A servo motor needs a rear end piece that locates its shaft and carries the encoder. Sizes run rearward from its joint with the frame, whose 54 mm bore is free for 3 mm. Four M3 tie screws arrive at x ±26.3, y ±14, reaching 6.2 mm in. Outside, the frame is 59.2 mm round, with a rib of 3.3 mm radius about each tie screw and flats at x ±28.8 between the ribs. The 28 × 8 mm bearing ends at 15.5 mm, held by a 28 × 1.2 circlip, and takes 250 N rearward; a 16.5 mm hub turns behind it. A connection board, 49.6 mm outside and 35.6 inside, reaches 6.4 mm with its wire ends. The encoder, with a 32 mm recess 2 mm deep, and its cover, centred on 50.6 mm, both stand at 16.5 mm; the cover's gasket lies at 14.5 mm. M3 screws hold them at radius 22.5 mm: cover at 45 and 225 degrees, encoder at 135 and 315. An earth screw sits at 270 degrees, radius 21 mm. Four 2.2 mm cores leave at 180 degrees under a clamp with M2 screws at y ±8.6, 3.5 mm along, 34 mm from the axis. 20,000 a year.

With a hollow front, a stepped back and two lugs, this is a die casting in A380, turned on both sides, then drilled and tapped.

The bearing seat, its floor and the encoder's 31.97 mm register share one axis, because the encoder reads a disc on this shaft. The floor touches only the outer ring, from 24 to 28 mm, and takes the rearward thrust; its R0.2 corner clears the bearing's edge. An 18.5 mm hole leaves 1 mm round the hub. The boss is 33 mm across at its end and stays about 1.2 mm inside the connection board.

Pads 6 mm wide join boss and wall and give the M3 screws 5 mm of thread without a thick back. The tie screws' threads run right through, and the ribs are cored from behind to avoid heavy sections.

The cores leave through a notch with a round end, about 9 mm wide and open toward the frame, so the die forms it without a slide. Beside it two lugs are faced at 34 mm and tapped M2, 6 mm deep.

CAD program (build123d, mm):

```python
"""Rear bracket. z runs rearward along the shaft's axis; the joint with the frame lies at z = 78."""

import math
from functools import cache
from build123d import *

FLANGE = 60
FRAME_Z1 = 78
COVER_Z0 = 92.5
LENGTH = 124
BODY_R = 29.6
TIE_X, TIE_Y, RIB_R = 26.3, 14, 3.3
FLANK = 60  # the direction in which a rib's outer flank faces
FLAT_X, FLAT_HALF, FLAT_RAMP = 28.8, 8.2, 1.4  # the shallow flat between two ribs
BLEND_R = 30  # castings and cover blend the crease that the frame shows
DRAFT, CORE_DRAFT, STOCK = 1, 2.5, 0.5
EDGE = 0.3  # lead-in chamfers
SPIGOT_H, SPIGOT_ID, SPIGOT_PLAY = 2.5, 51, 0.03
STATOR_OD = 54
REAR_BEARING = (12, 28, 8)
REAR_BEARING_Z = 85.5
GROOVE_D = 29.4
GROOVE_W = 1.3
SEAT_FLOOR = REAR_BEARING_Z + REAR_BEARING[2]
SEAT_R = 0.2  # the rear seat's corner clears the 6001's edge, R0.3 at least (ISO 15)
GROOVE_Z = REAR_BEARING_Z - GROOVE_W
REAR_HOLE, LIP_D, LIP_RELIEF, REAR_BOSS_D, REAR_BOSS_Z, REAR_FLOOR = 18.5, 24, 0.5, 33, 82, 91
WEB_R = 0.6
CAST_R = 1
PLATFORM_D, PLATFORM_Z, REGISTER_D, REGISTER_H = 50.6, 94.5, 32, 1.5
BACK_R, PAD_W, PAD_Z = 22.5, 6, 89.5  # M3 holes in pads
COVER_ANGLES, BASE_ANGLES, EARTH_ANGLE, EARTH_R = (45, 225), (135, 315), 270, 21
RIB_CORE_D, RIB_CORE_H = 4, 4.5
WINDOW_W, WINDOW_Z, WINDOW_R = 8.4, 88.8, 4  # the power cores' way out
LUG_X, LUG_L, LUG_Y0, LUG_Y1, CLAMP_Y = 34, 7, 6.2, 11.4, 8.6
LUG_ROOT = 26  # inside the wall
POWER_LUG_Z = FRAME_Z1
CLAMP_SCREW = 2
LUG_THREAD = 6
BASE_PLAY = 0.03
LOW = (Align.CENTER, Align.CENTER, Align.MIN)
TIE_POINTS = [(sx * TIE_X, sy * TIE_Y) for sx in (1, -1) for sy in (1, -1)]
LEAD_SIDE = Plane(origin=(-LUG_X, 0, 0), x_dir=(0, 0, 1), z_dir=(-1, 0, 0))  # on the lugs: x runs to the rear, z outward


def polar(radius, angle):
    return radius * math.cos(math.radians(angle)), radius * math.sin(math.radians(angle))


def slope(height, angle=DRAFT):
    return height * math.tan(math.radians(angle))


BACK_POINTS = [polar(BACK_R, a) for a in COVER_ANGLES + BASE_ANGLES] + [polar(EARTH_R, EARTH_ANGLE)]


def section(points, rounded=(), radius=0):
    """A half section for a revolve about z, from (radius, z) points; those numbered in rounded get a fillet."""
    with BuildSketch(Plane.XZ) as sketch:
        Polygon(*points, align=None)
        if rounded:
            fillet([sketch.vertices().sort_by_distance(points[k])[0] for k in rounded], radius)
    return sketch.sketch


def body_outline(grow=0.0, blend=0.0):
    """The section of the body, larger all round by grow."""
    radius, rib, flat = BODY_R + grow, RIB_R + grow, FLAT_X + grow
    flank = TIE_X * math.cos(math.radians(FLANK)) + TIE_Y * math.sin(math.radians(FLANK)) + rib
    crease = polar(radius, FLANK - math.degrees(math.acos(flank / radius)))
    crest = Vector(TIE_X, TIE_Y) + Vector(polar(rib, FLANK))
    with BuildSketch() as outline:
        with BuildLine():
            Polyline((0, radius), (0, 0), (flat, 0), (flat, FLAT_HALF), (TIE_X + rib, FLAT_HALF + FLAT_RAMP), (TIE_X + rib, TIE_Y))
            RadiusArc((TIE_X + rib, TIE_Y), crest, -rib)
            Line(crest, crease)
            RadiusArc(crease, (0, radius), -radius)
        make_face()
        if blend:
            fillet(outline.vertices().sort_by_distance(crease)[0], blend - grow)
        mirror(about=Plane.YZ)
        mirror(about=Plane.XZ)
    return outline.sketch


def tapered(sketch, z0, z1, angle=DRAFT):
    """A prism from z0 to z1 that narrows toward z1."""
    return extrude(Plane.XY.offset(z0) * sketch, amount=z1 - z0, taper=angle, mode=Mode.PRIVATE)


def cast_boss(diameter, root, end):
    """A pilot or spigot as cast: with stock for the lathe, draft, and a radius at its root."""
    r, sunk = diameter / 2 + STOCK, root - math.copysign(STOCK, end - root)
    points = [(0, end), (r - slope(abs(end - root), 3), end), (r, root), (r + 0.7, root), (r + 0.7, sunk), (0, sunk)]
    return revolve(section(points, (2,), 0.6), mode=Mode.PRIVATE)


def clamp_points(lug_z):
    return [(lug_z + LUG_L / 2, side * CLAMP_Y) for side in (1, -1)]


def window(depth):
    """The power cores' way out: a notch in the rear bracket's wall, open toward the frame, from the room to so far from the axis."""
    tip = FRAME_Z1 - SPIGOT_H
    mouth = WINDOW_W / 2 + slope(WINDOW_Z - tip, CORE_DRAFT + 0.5)
    with BuildPart() as notch:
        with BuildSketch(LEAD_SIDE.offset(BACK_R - LUG_X)) as plan:
            Polygon((tip, -mouth), (WINDOW_Z, -WINDOW_W / 2), (WINDOW_Z, WINDOW_W / 2), (tip, mouth), align=None)
            fillet(plan.vertices().group_by(Axis.X)[-1], WINDOW_R)
        extrude(amount=depth - BACK_R)
    return notch.part


@cache
def rear_casting():
    """The rear bracket as it leaves the die, which parts at the joint face."""
    tip, face, seat = FRAME_Z1 - SPIGOT_H, FRAME_Z1 - STOCK, REAR_BEARING[1] / 2 - STOCK / 2
    top, floor = PLATFORM_Z + REGISTER_H, SEAT_FLOOR - STOCK
    with BuildSketch() as lug_plan:
        with Locations(*[(-(LUG_X + STOCK + LUG_ROOT) / 2, side * (LUG_Y0 + LUG_Y1) / 2) for side in (1, -1)]):
            Rectangle(LUG_X + STOCK - LUG_ROOT, LUG_Y1 - LUG_Y0)
    with BuildPart() as casting:
        add(tapered(body_outline(slope(STOCK), BLEND_R), face, COVER_Z0 + STOCK))
        add(tapered(lug_plan.sketch, face, POWER_LUG_Z + LUG_L, 1.5 * DRAFT))
        add(cast_boss(STATOR_OD, face, tip))
        add(cast_boss(PLATFORM_D, COVER_Z0 + STOCK, PLATFORM_Z + STOCK))
        add(cast_boss(REGISTER_D, PLATFORM_Z + STOCK, top))
        # The room for the connection board and the bearing
        revolve(section([(0, tip), (SPIGOT_ID / 2, tip), (SPIGOT_ID / 2 - slope(REAR_FLOOR - tip, CORE_DRAFT), REAR_FLOOR),
                         (REAR_BOSS_D / 2 + slope(REAR_FLOOR - REAR_BOSS_Z, CORE_DRAFT + 1), REAR_FLOOR), (REAR_BOSS_D / 2, REAR_BOSS_Z), (seat, REAR_BOSS_Z),
                         (seat - slope(floor - REAR_BOSS_Z, CORE_DRAFT + 0.5), floor), (REAR_HOLE / 2 - STOCK, floor), (REAR_HOLE / 2 - STOCK - 0.3, top), (0, top)], (2, 3, 6), CAST_R), mode=Mode.SUBTRACT)
        # Pads from boss to wall, for the screws of cover, encoder and earth
        with BuildSketch(Plane.XY.offset(PAD_Z)):
            with Locations(*[Location(polar((REAR_BOSS_D + SPIGOT_ID) / 4, a), a) for a in (*COVER_ANGLES, *BASE_ANGLES, EARTH_ANGLE)]):
                Rectangle((SPIGOT_ID - REAR_BOSS_D) / 2 + 1, PAD_W)
        extrude(amount=REAR_FLOOR + STOCK - PAD_Z, taper=-2 * CORE_DRAFT)
        fillet(casting.edges(Select.NEW), WEB_R)
        add(window(LUG_X), mode=Mode.SUBTRACT)
        # The ribs are cored from behind
        with Locations(*[(x, y, COVER_Z0 + STOCK - RIB_CORE_H) for x, y in TIE_POINTS]):
            Cone(RIB_CORE_D / 2 - slope(RIB_CORE_H, 5), RIB_CORE_D / 2, RIB_CORE_H, align=LOW, mode=Mode.SUBTRACT)
    return casting.part


spigot, seat, register = (STATOR_OD - SPIGOT_PLAY) / 2, REAR_BEARING[1] / 2, (REGISTER_D - BASE_PLAY) / 2
tip, top = FRAME_Z1 - SPIGOT_H, PLATFORM_Z + REGISTER_H
with BuildPart() as bracket:
    add(rear_casting())
    # Joint face and spigot
    revolve(section([(FLANGE, FRAME_Z1), (spigot, FRAME_Z1), (spigot, tip + EDGE), (spigot - 2 * EDGE, tip - EDGE), (FLANGE, tip - EDGE)]), mode=Mode.SUBTRACT)
    # Bearing seat, with the circlip's groove and a floor that touches the outer ring only
    revolve(section([(0, REAR_BOSS_Z - EDGE), (seat + 2 * EDGE, REAR_BOSS_Z - EDGE), (seat, REAR_BOSS_Z + EDGE), (seat, GROOVE_Z), (GROOVE_D / 2, GROOVE_Z),
                     (GROOVE_D / 2, REAR_BEARING_Z), (seat, REAR_BEARING_Z), (seat, SEAT_FLOOR), (LIP_D / 2, SEAT_FLOOR), (LIP_D / 2, SEAT_FLOOR + LIP_RELIEF),
                     (REAR_HOLE / 2, SEAT_FLOOR + LIP_RELIEF), (REAR_HOLE / 2, top), (0, top)], (7,), SEAT_R), mode=Mode.SUBTRACT)
    # The gasket's face, the platform, and the encoder's register
    revolve(section([(FLANGE, COVER_Z0), (PLATFORM_D / 2, COVER_Z0), (PLATFORM_D / 2, PLATFORM_Z - EDGE), (PLATFORM_D / 2 - EDGE, PLATFORM_Z), (register, PLATFORM_Z),
                     (register, top - EDGE), (register - 2 * EDGE, top + EDGE), (FLANGE, top + EDGE)]), mode=Mode.SUBTRACT)
    # M3 for the tie screws, and through the pads
    with Locations(*[(x, y, FRAME_Z1) for x, y in TIE_POINTS]):
        Cylinder(1.5, COVER_Z0 - FRAME_Z1, align=LOW, mode=Mode.SUBTRACT)
    with Locations(*[(x, y, PAD_Z) for x, y in BACK_POINTS]):
        Cylinder(1.5, PLATFORM_Z - PAD_Z, align=LOW, mode=Mode.SUBTRACT)
    # The lugs are faced, drilled and tapped M2
    with BuildSketch(LEAD_SIDE):
        Rectangle(2 * LENGTH, FLANGE)
    extrude(amount=LUG_L, mode=Mode.SUBTRACT)
    with BuildSketch(LEAD_SIDE):
        with Locations(*clamp_points(POWER_LUG_Z)):
            Circle(CLAMP_SCREW / 2)
    extrude(amount=-LUG_THREAD, mode=Mode.SUBTRACT)
    with BuildSketch(LEAD_SIDE):
        with Locations(*clamp_points(POWER_LUG_Z)):
            Circle(0.4 * CLAMP_SCREW)
    extrude(amount=-LUG_THREAD - 1.5, mode=Mode.SUBTRACT)

result = bracket.part
```
